- A drone's camera ball is 112 mm across. Its middle band, 58 mm wide, tilts. This part forms the fixed side next to the band and hangs the tilt axis from a plate above. Both sides should use the same part.
- Datum: the ball's centre, y along the tilt axis, z up.
- Tilt motor on one side: a 38 mm hub ending at y = 41.5, with four M2 threads on a 27 mm circle, at 45° to the vertical. Its sensor and leads reach y = 50.
- Bearing housing on the other side: the same, but with a 37 mm hub. It must be able to settle where the motor puts it.
- Plate above: underside at z = 57.5, with a 17 mm wide tongue and two M2 screws at x = ±5.5, y = 33.5.
- Leads come down at x = 0 into the ball.
- Stop lugs in the band, 39 mm from the axis, must be caught at both ends of tilt.
- Load: 36 N along the tilt axis, all on the motor's side.
- 200 a year, outdoors.

One piece has to be outer shell, bracket and end stop at once, and 200 a year don't justify a mould. I print it in tough resin and paint it against the sun.

The shell is a spherical cap with a 2 mm wall and a flat at y = 53. It starts at y = 29.6, which leaves 0.6 mm beside the moving band. Inside, a ring of 38.35 mm bore centres it on the motor's hub. On the 37 mm hub the same ring leaves 1.35 mm of play. The M2 screws in their 2.5 mm holes allow only 0.5 mm of it, so that side can settle by 0.25 mm each way before they are tightened. Four pillars carry those screws, with their heads sunk in the flat.

A post 21 × 8 mm rises to the plate, with a groove for its tongue and two holes for bonded threaded bushes. At the drilled section, 36 N × 57.5 mm gives about 11 MPa. A slot 3 mm wide in the post guides the leads. A peg reaches 4 mm into the band and meets the stop lugs.

The model, in build123d:

```python
"""Cheek. One side of the yoke: a spherical cap with a post up to the bridge."""

from build123d import *

BOND = 0.05
CUT, KEEP = Mode.SUBTRACT, Mode.INTERSECT
CLEAR = {2: 2.4, 2.2: 2.5, 2.5: 2.9, 3: 3.4, 4: 4.5, 5: 5.5}
BALL_R = 56
BALL_WALL = 2
TILT_STOP_R = 39
BAND_HALF = 29
FLAT_Y = 53
WEB_Y = 17.5
BRIDGE_Z = 60
BRIDGE_T = 2.5
POST_SCREWS = (11, 67)
CHEEK_Y = BAND_HALF + 0.6
BRIDGE_TONGUE = 17
LID_TOP = 24
ENCODER_Z = 27
ENCODER_T = 1
HUB_R = 19
HUB_SCREW_R = 13.5
SPACER = 3
SPIDER_T = 2
SPIDER_Z = ENCODER_Z + ENCODER_T + SPACER


def block(x0, x1, y0, y1, z0, z1, mode=Mode.ADD):
    with Locations(((x0 + x1) / 2, (y0 + y1) / 2, (z0 + z1) / 2)):
        Box(abs(x1 - x0), abs(y1 - y0), abs(z1 - z0), mode=mode)


def boss(d, z0, z1, places=((0, 0, 0),), mode=Mode.ADD):
    """A cylinder along Z of each place."""
    with Locations(*places), Locations((0, 0, (z0 + z1) / 2)):
        Cylinder(d / 2, abs(z1 - z0), mode=mode)


def bore(d, z0, z1, places=((0, 0, 0),)):
    boss(d, z0, z1, places, CUT)


def pad(size, radius, z0, z1, place=Location(), mode=Mode.ADD):
    """A rectangle with round corners, extruded along Z of its place."""
    with BuildSketch(Plane(place).offset(z0)) as outline:
        RectangleRounded(size[0], size[1], radius)
    extrude(outline.sketch, z1 - z0, mode=mode)


def ring_of(radius, count, start=0):
    return [Rot(0, 0, start + 360 * k / count) * Pos(radius, 0, 0) for k in range(count)]


ALONG_Y = Rot(-90, 0, 0)
ON_WEB = Pos(0, WEB_Y, 0) * ALONG_Y
HUB_HOLES = ring_of(HUB_SCREW_R, 4, 45)

inner, top, seat = CHEEK_Y, BRIDGE_Z - BRIDGE_T, SPIDER_Z + SPIDER_T
screws = [ON_WEB * hole for hole in HUB_HOLES]
with BuildPart() as room:
    Sphere(BALL_R - BALL_WALL, rotation=(90, 0, 0))
    block(-60, 60, 0, FLAT_Y - BALL_WALL, -60, 60, KEEP)
with BuildPart() as peg:
    Sphere(BALL_R - BALL_WALL / 2, rotation=(90, 0, 0))
    block(-2.5, 2.5, BAND_HALF - 4, FLAT_Y, -TILT_STOP_R - 5.5, -TILT_STOP_R, KEEP)  # tilt stop
with BuildPart() as spigot:
    boss(2 * HUB_R + 4, LID_TOP - 2, LID_TOP + 2, [ON_WEB])  # centres the cheek on the drive's hub
    bore(2 * HUB_R + 0.35, LID_TOP - 2, LID_TOP + 2, [ON_WEB])
    chamfer(spigot.faces().sort_by(Axis.Y)[0].inner_wires()[0].edges(), 0.4)
    for screw in screws:
        pad((6, 4), 0.5, LID_TOP, LID_TOP + 2, screw * Pos(4, 0))
with BuildPart() as cheek:
    Sphere(BALL_R, rotation=(90, 0, 0))
    block(-10.5, 10.5, inner, inner + 8, 36, top + 2)
    block(-BRIDGE_TONGUE / 2 - BOND, BRIDGE_TONGUE / 2 + BOND, inner, inner + 8, top, top + 2, CUT)  # groove for the bridge's tongue
    block(-60, 60, inner, FLAT_Y, -60, 60, KEEP)
    add(room.part, mode=CUT)
    add(peg.part)
    boss(5.6, LID_TOP, seat, screws)
    boss(7.4, seat - 2, seat + 1.5, screws)
    add(spigot.part)
    bore(CLEAR[2.2], LID_TOP, 40, screws)
    bore(5.4, seat, 40, screws)
    bore(3 + 2 * BOND, top - 6, top, [(side * POST_SCREWS[0] / 2, POST_SCREWS[1] / 2) for side in (-1, 1)])
    block(-1.5, 1.5, inner, inner + 4, 36, top, CUT)  # way of the lead

result = cheek.part
```
